The spring balancer of a robot arm swings between two cheeks, on one pin at each side. Please design that pin.

Measure from the cheek's outer face, inward along the axis. The cheek is 40 thick there, with a 55 H7 bore and six M8 threads on a 75 circle in its outer face. The balancer carries a flanged bronze bush, bore 45: its flange's face is at 45, the flange is 3 thick, and the bush runs 22 further. The balancer must be able to float 0.5 mm to each side.

Each pin carries 19 kN across its axis while the balancer swings through about 40 degrees, all day, in abrasive dust. Grease must reach the bush from outside, with the pin in place. We build 120 robots a year with two pins each.

The pin goes in from outside and is held by a flange, 94 across and 14 thick, with six counterbored holes for M8 screws.

Behind the flange a 55 mm body runs 44.5, right through the cheek, and ends 0.5 short of the bush's flange: that is the float. The journal is 44.94 across and 23 long. On the bush, 19 kN over 45 x 22 mm is 19 MPa, which greased bronze bears. Bending at the journal's root is only about 25 MPa, so wear decides the steel, and I turn the pin from 42CrMo4. As turned, at about 300 HB, it is too soft for abrasive dust, which would soon score it in the bronze. So the journal is induction hardened to at least 50 HRC, 1.5 mm deep, and then ground to 44.94. The wheel may leave a radius of up to 0.4 mm at the journal's root: the 0.5 mm chamfer in the bush's mouth clears it, even when the float is used up.

An M8 thread in the flange takes a grease nipple. A drilling runs from it down the axis to a 4 mm cross hole, which opens in the middle of the bush. The cross hole is drilled and deburred before the journal is hardened.

The model, in build123d:

```python
"""Trunnion pin."""

import math
from typing import NamedTuple
from build123d import *

BREAK = 0.5
PLAY = 0.03  # comes off spigots and pins that slide into H7 seats
PITCH = {3: 0.5, 4: 0.7, 5: 0.8, 6: 1, 8: 1.25, 10: 1.5, 12: 1.75, 16: 2, 20: 2.5, 24: 2}  # M24 has the fine pitch
CLEAR = {3: 3.4, 4: 4.5, 5: 5.5, 6: 6.6, 8: 9, 10: 11, 12: 13.5, 16: 17.5, 20: 22, 24: 26}
HEAD = {3: 5.5, 4: 7, 5: 8.5, 6: 10, 8: 13, 10: 16, 12: 18, 16: 24, 20: 30}
CHEEK_BOSS = 212
PIN_HEAD = 94
PIN_HEAD_T = 14
PIN_BODY = 55
PIN_PCD = 75
CENTRE_HOLE = 4
TRUNNION_OUT = 164
TRUNNION_FLOAT = 0.5  # of the balancer, to each side
MIDDLE = [(0, 0)]


def polar(r, degrees):
    return r * math.cos(math.radians(degrees)), r * math.sin(math.radians(degrees))


def circle(pcd, count, start=0, at=(0, 0)):
    return [(at[0] + x, at[1] + y) for x, y in (polar(pcd / 2, start + 360 * k / count) for k in range(count))]


def face(origin, out, x=(1, 0, 0)):
    """The plane of a face that looks toward `out`."""
    return Plane(origin, x_dir=x, z_dir=out)


def below(z, at=(0, 0)):
    return face((*at, z), (0, 0, -1))


def lathed(*profile):
    """The solid that a closed run of (diameter, z) sweeps about z."""
    with BuildPart() as part:
        with BuildSketch(Plane.XZ):
            Polygon(*[(d / 2, z) for d, z in profile], align=None)
        revolve(axis=Axis.Z)
    return part.part


def stepped(z, *steps, bore=False, edge=0.5):
    """The (diameter, z) run of a shaft or bore from z upward: steps are (diameter, length), and outer edges are chamfered."""
    run, sign = [], 1 if bore else -1
    for k, (d, long) in enumerate(steps):
        free = [not 0 <= n < len(steps) or sign * (steps[n][0] - d) > 2 * edge for n in (k - 1, k + 1)]
        run += [(d + 2 * sign * edge, z), (d, z + edge)] if free[0] else [(d, z)]
        z += long
        run += [(d, z - edge), (d + 2 * sign * edge, z)] if free[1] else [(d, z)]
    return run


class Turned(NamedTuple):
    outside: list
    inside: list = []

    def solid(self):
        return lathed(*self.outside, *(self.inside[::-1] or [(0, self.outside[-1][1]), (0, self.outside[0][1])]))


class Bores(NamedTuple):
    """Equal holes, seats or spot faces, which run from a face into the metal."""
    face: Plane
    at: list
    d: float
    depth: float
    lead: float = 0
    thread: str = ""  # "blind" or "through"

    @property
    def places(self):
        return [self.face.location * Pos(*xy) for xy in self.at]

    @property
    def mouths(self):
        return [place.position for place in self.places]

    def cutters(self):
        run = [(self.d + 2 * self.lead, 0), (self.d, -self.lead)] if self.lead else [(self.d, 0)]
        run, end = run + [(self.d, -self.depth)], -self.depth
        if self.thread == "blind":
            core, end = self.d - PITCH[self.d], end - 3 * PITCH[self.d]
            run += [(core, -self.depth), (core, end)]
        cutter = lathed((0, 0), *run, (0, end))
        return [place * cutter for place in self.places]


def tapped(on, at, d, depth):
    return Bores(on, at, d, depth, thread="blind")


def counterbored(on, at, d, through, lead=0):
    return Bores(on, at, CLEAR[d], through), Bores(on, at, HEAD[d] + 1.5, d + 1, lead)


def bore(*features):
    """Takes the features out of the part that is being built."""
    add([cutter for feature in features for cutter in feature.cutters()], mode=Mode.SUBTRACT)


PIN_SCREWS = circle(PIN_PCD, 6)


def grease_way(name, on, d, long):
    """A thread for a nipple or plug, and the drilling behind it."""
    return {f"{name} way": Bores(on, MIDDLE, d - PITCH[d], long), name: tapped(on, MIDDLE, d, d + 4)}


PIN_HOLES = counterbored(below(-PIN_HEAD_T), PIN_SCREWS, 8, PIN_HEAD_T, BREAK)
BUSH, BUSH_FLANGE = (45, 52, 22), 3  # of the trunnions
# The journal is induction hardened to at least 50 HRC, 1.5 deep, and then ground to the size given here
TRUNNION_PIN = Turned(stepped(-PIN_HEAD_T, (PIN_HEAD, PIN_HEAD_T), (PIN_BODY - PLAY, CHEEK_BOSS - TRUNNION_OUT - BUSH_FLANGE - TRUNNION_FLOAT), (BUSH[0] - 0.06, BUSH[2] + 1), edge=1))
BUSH_MIDDLE = CHEEK_BOSS - TRUNNION_OUT - BUSH_FLANGE + BUSH[2] // 2
TRUNNION_GREASE = {**grease_way("nipple", below(-PIN_HEAD_T), 8, PIN_HEAD_T + BUSH_MIDDLE + 3), "cross": Bores(face((0, BUSH[0] / 2, BUSH_MIDDLE), (0, 1, 0)), MIDDLE, 4, BUSH[0])}


def flanged_pin(profile, *holes):
    end = profile.outside[-1][1]
    with BuildPart() as part:
        add(profile.solid())
        add(lathed((0, end), (2 * CENTRE_HOLE * math.tan(math.radians(30)), end), (0, end - CENTRE_HOLE)), mode=Mode.SUBTRACT)
        bore(*PIN_HOLES, *holes)
    return part.part


result = flanged_pin(TRUNNION_PIN, *TRUNNION_GREASE.values())
```
